Lid for a small water tank that hangs in a robot's cover. Datum: robot's middle, glass z = 0; the tank lies toward -y.
- Tank: ABS, rim at z 62.6, wall 1.2 mm. Outline: y -28.7, x 35.6 to 103, outer side R53.6 about (65.5, 0) running into a waist at y -39; corners R3. The joint must be watertight for good.
- Cover: inside face z 64, outside z 66. 2.2 mm screws go up into it at (56, -24.8) and (88, -24.8) and carry the tank.
- Cover window: 22.9 x 12.7 mm with round ends. The centre of one end is at (58, -40.5); the window runs toward +x, turned -4 degrees. The user fills there and sees the level. A flat gasket surrounds it at z 64.
- Rubber plug: 7.4 mm stem for a 7 mm hole 3 mm deep, mouth at z 66.
- A 3 mm felt, its top at z 54, lies on ribs at x 46, 72 and 98, y -33.5, and must stay put.
- Thumb: 50 N on the plug. Two posts on the chassis, at (47, -40.5) and (62, -44.6), stop the tank's floor after 0.1 mm. 60,000 a year.

The lid seals the tank, hangs it in the cover and serves as its window. Ordinary ABS is opaque, so the lid needs a transparent grade (MABS) with a smoky tint. It lets the level show and welds to the ABS rim, so no gasket or glue is needed. As moulded, a ridge 0.6 mm wide and 0.3 mm high runs along the middle of the rim and melts under ultrasound. A tongue 1.2 mm deep just inside the wall locates the lid for the weld.

The plate is 1.4 mm thick and fills the space up to the cover. Two ears reach past the tank's straight side to the screws, outside the wet space. Nearly all of the thumb's push goes down through the tank to the chassis posts: alone, the ears would see 50 N x 11.8 mm / 5.9 mm3 = 100 MPa and break.

An oblong of 22.6 x 12.4 mm rises to z 66, flush with the cover. It is hollow underneath, so its roof is also 1.4 mm and the wall stays even. At one end a 10.4 mm boss surrounds the filler and gives the plug its 3 mm of grip.

Three pegs reach down to z 53.5 and pinch the felt by 0.5 mm on its ribs.

The part in FreeCAD (millimetres):

```python
"""Near tank lid."""

import FreeCAD as App
import Part
from FreeCAD import Vector
from math import atan2, cos, degrees, radians, sin, sqrt, tan

WALL = 2
DRAFT = 1
SHOULDER = 66
UPPER_TOP = (65.5, 56.2, 41.6)  # the cover's plan at z 66: two round ends and a hollow waist
FILL_X = 58
FILL_Y = 40.5
FILL_TURN = 4
FILL_D = 7
SIGHT_L, SIGHT_W = 22.6, 12.4  # the tank's top, where it shows through the cover
TANK_FROM = 35.6
TANK_TO = 103
TANK_Y = 28.7
TANK_WALL = 1.2
TANK_R = 3
TANK_TOP, TANK_INSET = SHOULDER - WALL, WALL + 0.6
TANK_RIM = TANK_TOP - 1.4
TANK_SCREWS_X, TANK_SCREW_Y = (56, 88), 24.8
FELT_Z = 51
FELT_T = 3
FELT_PINCH = 0.5
FELT_RESTS_X, FELT_REST_Y = (46, 72, 98), 33.5
BOARD_HOLE = 2.4


def post(d, root, end, draft=DRAFT):
    """A boss or core pin that is d across at its free end."""
    height = root - end
    return Part.makeCone(d / 2, d / 2 + height * tan(radians(draft)), height, Vector(0, 0, end))


def arc(centre, r, start, end):
    """An arc about centre between two angles in degrees."""
    points = []
    for angle in (start, (start + end) / 2, end):
        a = radians(angle)
        points.append(centre + Vector(r * cos(a), r * sin(a), 0))
    return Part.Arc(*points).toShape()


def heading(a, b):
    """The angle in degrees of the way from a to b."""
    return degrees(atan2(b.y - a.y, b.x - a.x))


def at_filler(z):
    return App.Placement(Vector(FILL_X, -FILL_Y, z), App.Rotation(Vector(0, 0, 1), -FILL_TURN))


def sight(grow, height):
    """The oblong top of a tank, from the fill hole outward."""
    r, run = SIGHT_W / 2 + grow, SIGHT_L - SIGHT_W
    wire = Part.Wire([
        Part.LineSegment(Vector(0, -r, 0), Vector(run, -r, 0)).toShape(),
        Part.Arc(Vector(run, -r, 0), Vector(run + r, 0, 0), Vector(run, r, 0)).toShape(),
        Part.LineSegment(Vector(run, r, 0), Vector(0, r, 0)).toShape(),
        Part.Arc(Vector(0, r, 0), Vector(-r, 0, 0), Vector(0, -r, 0)).toShape(),
    ])
    return Part.Face(wire).extrude(Vector(0, 0, height))


def tank_plan(inset, z):
    """The near tank's outline, which follows the cover's wall."""
    centre, radius, waist = UPPER_TOP
    hollow = (centre**2 + waist**2 - radius**2) / (2 * (radius - waist))
    end_r, waist_r = radius - TANK_INSET, hollow + TANK_INSET
    end_c = Vector(centre, 0, z)
    waist_c = Vector(0, -waist - hollow, z)

    # centres of the rounded corners
    x1, x2, y = TANK_FROM + TANK_R, TANK_TO - TANK_R, -TANK_Y - TANK_R
    waist_corner = Vector(x1, waist_c.y + sqrt((waist_r + TANK_R)**2 - x1**2), z)
    end_corner = Vector(x2, -sqrt((end_r - TANK_R)**2 - (x2 - centre)**2), z)

    r = TANK_R - inset
    low_left = arc(waist_corner, r, -180, heading(waist_corner, waist_c))
    hollow_side = arc(waist_c, waist_r + inset, heading(waist_c, waist_corner), heading(waist_c, end_c))
    round_end = arc(end_c, end_r - inset, heading(end_c, waist_c), heading(end_c, end_corner))
    low_right = arc(end_corner, r, heading(end_c, end_corner), 0)
    top_right = arc(Vector(x2, y, z), r, 0, 90)
    top_left = arc(Vector(x1, y, z), r, 90, 180)
    right = Part.makeLine(Vector(x2 + r, end_corner.y, z), Vector(x2 + r, y, z))
    top = Part.makeLine(Vector(x2, y + r, z), Vector(x1, y + r, z))
    left = Part.makeLine(Vector(x1 - r, y, z), Vector(x1 - r, waist_corner.y, z))
    return Part.Wire([low_left, hollow_side, round_end, low_right, right, top_right, top, top_left, left])


def make_near_tank_lid():
    """As welded, without the energy director that it has on the middle of the tank's rim as moulded."""
    thickness = TANK_TOP - TANK_RIM
    part = Part.Face(tank_plan(0, TANK_RIM)).extrude(Vector(0, 0, thickness))
    ears, holes = [], []
    for x in TANK_SCREWS_X:
        ear = Part.makeBox(9, 10.6, thickness, Vector(x - 9 / 2, -TANK_SCREW_Y - 2.5 - 10.6 / 2, TANK_RIM))
        ears.append(ear.makeFillet(2.7, [e for e in ear.Edges if e.BoundBox.ZLength > 1]))
        holes.append(Part.makeCylinder(BOARD_HOLE / 2, thickness + 2, Vector(x, -TANK_SCREW_Y, TANK_RIM - 1)))
    part = part.multiFuse(ears).removeSplitter()
    for hole in holes:
        part = part.cut(hole)

    # the tongue that locates it for welding
    tongue = Part.makeLoft([
        tank_plan(TANK_WALL + 0.08, TANK_RIM),
        tank_plan(TANK_WALL + 0.08 + 1.2 * tan(radians(3)), TANK_RIM - 1.2),
    ], True, True)
    tongue = tongue.cut(Part.Face(tank_plan(TANK_WALL + 1.2, TANK_RIM)).extrude(Vector(0, 0, -2)))

    # pegs that pinch the felt on the tank's ribs
    peg = post(2, TANK_RIM, FELT_Z + FELT_T - FELT_PINCH)
    pegs = [peg.translated(Vector(x, -FELT_REST_Y, 0)) for x in FELT_RESTS_X]

    window = sight(0, SHOULDER - TANK_TOP).transformed(at_filler(TANK_TOP).toMatrix())
    part = part.multiFuse([tongue, window] + pegs).removeSplitter()
    part = part.cut(sight(-1.3, SHOULDER - TANK_TOP).transformed(at_filler(TANK_RIM).toMatrix()))

    # the fill hole, with a lead-in at its mouth
    part = part.fuse(Part.makeCylinder(SIGHT_W / 2 - 1, 3, Vector(FILL_X, -FILL_Y, SHOULDER - 3))).removeSplitter()
    part = part.cut(Part.makeCylinder(FILL_D / 2, 3, Vector(FILL_X, -FILL_Y, SHOULDER - 3)))
    part = part.cut(Part.makeCone(FILL_D / 2, FILL_D / 2 + 0.3, 0.3, Vector(FILL_X, -FILL_Y, SHOULDER - 0.3)))
    return part.removeSplitter()


result = make_near_tank_lid()
Part.show(result)
```
